Clumps up to 60 mm roll off a sieve inside a turning litter drum. This part catches them and guides them out through the drum's rear hub. Sizes are in mm from the axis and the drum's middle; angles count from the right toward the top, seen from the front. The hub's bore is 111 across at 220 behind the middle. Around it lies a recess 147 across and 5.5 deep, with 3.4 holes at radius 66 at 238°, 285° and 332°. The roof is 253.7 from the axis at the middle. A screw stud hangs from it 42 left and 187 ahead, ending 184 above the axis. The sieve's face is 150 to the left. The drum pauses to empty when its 310° direction points down. Wet clumps, about 1 kg at most; a cat stands beneath between cleanings. Yearly need 50,000.

Wet clumps slide only on a steep, smooth floor. The scoop is a trough that runs the whole length of the drum, from the front of the roof to the hub, with its keel pointing to 311°. When the drum pauses, that keel is underneath and falls at about 30 degrees all along. Its radius grows from about 21 mm in front to about 58 mm at the hub, so the trough widens on the way out.

The edge facing the sieve stays 92 mm or more from it over most of the length. Toward the rear it draws closer to the sieve, and large clumps there must roll forward first.

The wall is 2.4 mm of polypropylene, which sheds dirt and washes. A flange with three bosses fills part of the hub's recess, and a forked tab takes the screw at the nose. The rim follows the roof at 1 to 2 mm and slopes 3.5 degrees both ways from a crest, so that the mould's halves can shut there.

The part in build123d (millimetres):

```python
"""Scoop. Gathers the clumps that roll off the sieve, and lets them slide out through the hub; at discharge its keel falls at 30 degrees all along."""

from functools import cache
from math import acos, cos, radians, sin, sqrt, tan
from build123d import *

DRUM_R = 256.5
CROWN_R, SHOULDER_R, BLEND = 500, 137, 13.5
SHOULDER_Y = (CROWN_R - SHOULDER_R) * sin(radians(BLEND))
SHOULDER_X = DRUM_R - CROWN_R + (CROWN_R - SHOULDER_R) * cos(radians(BLEND))
SHELL = 2.8
NOSE, STUD_H = (-42, -187), 8
WALL_Y = 214.5
DISC = 2.5
HUB_R, HUB_BORE, HUB_STEP = 73.5, 55.5, 220
HUB_SCREW_R, SCOOP_SCREWS = 66, (238, 285, 332)
SCOOP_WALL, SCOOP_TRAIL, SCOOP_LEAD, SCOOP_FLANGE = 2.4, 111, 152, (205, 348)
RIM_LEAN = 3.5  # of the scoop's rim from its crest under the drum's roof, where the mould's halves shut
SCOOP_ROWS = [(222, 1.5, 58.6, 62), (195, 16.5, 56.5, 61.6), (160, 36.5, 53.5, 61.2), (100, 70, 47, 60.5), (0, 127.5, 38, 59.3), (-90, 179, 29, 58.2), (-195, 239, 19, 57)]
SCOOP_MOUTH = [(-135, 225), (-84, 122), (-58, 65), (-54, -210)]  # x, y of the leading wall's edge: 92 mm and more from the sieve, ahead of y = 65
PILOT = {2.2: 1.7, 2.9: 2.3, 3.5: 2.7}
UP = (0, 0, 1)
REAR = (0, 1, 0)
FRONT = (0, -1, 0)
RIGHT = (1, 0, 0)
CUT = Mode.SUBTRACT


def polar(r, angle, y=0, z=0):
    return Vector(r * cos(radians(angle)), y, z + r * sin(radians(angle)))


def slab(x0, x1, y0, y1, z0, z1):
    return Solid.make_box(abs(x1 - x0), abs(y1 - y0), abs(z1 - z0), Plane((min(x0, x1), min(y0, y1), min(z0, z1))))


def rod(at, way, d, length, draft=0.0):
    """A round boss or hole, d across at its start, that grows by its draft along way."""
    plane = Plane(at, z_dir=way)
    return Solid.make_cone(d / 2, d / 2 + length * tan(radians(draft)), length, plane) if draft else Solid.make_cylinder(d / 2, length, plane)


def rib(at, way, along, long, thick, length, draft=0.6):
    """A flat rib with its crest, long x thick, at at; it thickens along way toward its root."""
    grow, plane = 2 * length * tan(radians(draft)), Plane(at, x_dir=along, z_dir=way)
    return Solid.make_loft([Face.make_rect(long, thick, plane).outer_wire(), Face.make_rect(long + grow, thick + grow, plane.offset(length)).outer_wire()], True)


def turned(points, start=0, arc=360):
    """A section of (r, y) points, turned about the drum's axis."""
    return Solid.revolve(Face(Wire.make_polygon([polar(r, start, y) for r, y in points])), arc, Axis((0, 0, 0), FRONT))


def drum_y(r, inset=0.0):
    return SHOULDER_Y + sqrt((SHOULDER_R - inset) ** 2 - (r - SHOULDER_X) ** 2)


def drum_r(y, inset=0.0):
    if abs(y) < SHOULDER_Y + (SHOULDER_R - inset) * sin(radians(BLEND)):
        return DRUM_R - CROWN_R + sqrt((CROWN_R - inset) ** 2 - y ** 2)
    return SHOULDER_X + sqrt((SHOULDER_R - inset) ** 2 - (abs(y) - SHOULDER_Y) ** 2)


def stud_z(x, y):
    """How far from the seam's plane a stud in the shell ends."""
    return sqrt(drum_r(y, SHELL) ** 2 - x ** 2) - STUD_H


def drum_line(inset, r):
    """The drum's outline in its seam, inset from the skin: shoulder, crown and shoulder, from radius r to radius r."""
    def shoulder(angle, end):
        return (SHOULDER_X + (SHOULDER_R - inset) * cos(angle), end * (SHOULDER_Y + (SHOULDER_R - inset) * sin(angle)))
    first, last = radians(BLEND), acos((r - SHOULDER_X) / (SHOULDER_R - inset))
    return [Edge.make_three_point_arc(shoulder(last, -1), shoulder((first + last) / 2, -1), shoulder(first, -1)),
            Edge.make_three_point_arc(shoulder(first, -1), (DRUM_R - inset, 0), shoulder(first, 1)),
            Edge.make_three_point_arc(shoulder(first, 1), shoulder((first + last) / 2, 1), shoulder(last, 1))]


@cache
def barrel(inset):
    """All that lies within the drum's skin, inset from it."""
    r = SHOULDER_X + 5
    y = drum_y(r, inset)
    return Solid.revolve(Face(Wire(drum_line(inset, r) + Wire.make_polygon([(r, y), (0, y), (0, -y), (r, -y)], close=False).edges())), 360, Axis.Y)


@cache
def trough(inset):
    """The scoop's body: a round keel between two walls, that falls from the front of the drum's roof to the hub."""
    sections = []
    for y, rise, r, offset in SCOOP_ROWS:
        centre = polar(rise, SCOOP_TRAIL, y) + polar(offset - r, SCOOP_TRAIL - 90) + polar(0.15 * inset, SCOOP_LEAD)
        a, keel, b = (centre + polar(r - inset, angle) for angle in (SCOOP_TRAIL - 90, (SCOOP_TRAIL + SCOOP_LEAD) / 2 + 180, SCOOP_LEAD + 90))
        far = 420 - rise - 2 * inset
        sections.append(Wire([Edge.make_three_point_arc(a, keel, b), *Wire.make_polygon([b, b + polar(far, SCOOP_LEAD), a + polar(far, SCOOP_TRAIL), a], close=False).edges()]))
    return Solid.make_loft(sections)


def gable(inset):
    """The drum's inside with a crest in place of its crown: nowhere does it run along the axis, which is the pull of the scoop's mould."""
    crest = DRUM_R - inset - 0.1
    eaves = crest - DRUM_R * tan(radians(RIM_LEAN))
    return barrel(inset) & turned([(0, -DRUM_R), (eaves, -DRUM_R), (crest, 0), (eaves, DRUM_R), (0, DRUM_R)])


start, end = SCOOP_FLANGE
with BuildPart() as scoop:
    add(gable(SHELL + 1) & slab(-300, 300, -190, WALL_Y - 0.1, -300, 300))
    add(rod((0, HUB_STEP, 0), FRONT, 2 * HUB_R - 1.2, 8, 3))
    with BuildSketch(Plane.XY.offset(-300)):
        Polygon(*SCOOP_MOUTH, (-300, -210), (-300, 225), align=None)
    extrude(amount=600, dir=UP, mode=CUT)
    add(trough(0), mode=Mode.INTERSECT)
    # The flange, with its rim and three bosses
    add(turned([(HUB_BORE + 1, HUB_STEP), (HUB_R - 0.5, HUB_STEP), (HUB_R - 0.2, WALL_Y - 0.3), (HUB_R - 0.4, WALL_Y - 2), (HUB_R - 2.4, WALL_Y - 2), (HUB_R - 2.6, HUB_STEP - DISC), (HUB_BORE + 1, HUB_STEP - DISC)], start, end - start))
    # The nose's forked tab, screwed to the upper shell
    x, y, z = *NOSE, stud_z(*NOSE)
    add(rib((x, y - 6, z - 1.2), REAR, RIGHT, 20, 2.2, 66, 0.55) & barrel(SHELL + 1))
    add([rod((x, y, z - 5), UP, 3.1, 6), slab(x - 1.55, x + 1.55, y - 8, y, z - 5, z + 1)], mode=CUT)
    add(trough(SCOOP_WALL), mode=CUT)
    add([rod(polar(HUB_SCREW_R, a, HUB_STEP - 10), REAR, 7.4, 8, 1) for a in SCOOP_SCREWS])
    add([rod(polar(HUB_SCREW_R, a, HUB_STEP), FRONT, PILOT[2.9], 11) for a in SCOOP_SCREWS], mode=CUT)

result = scoop.part
```
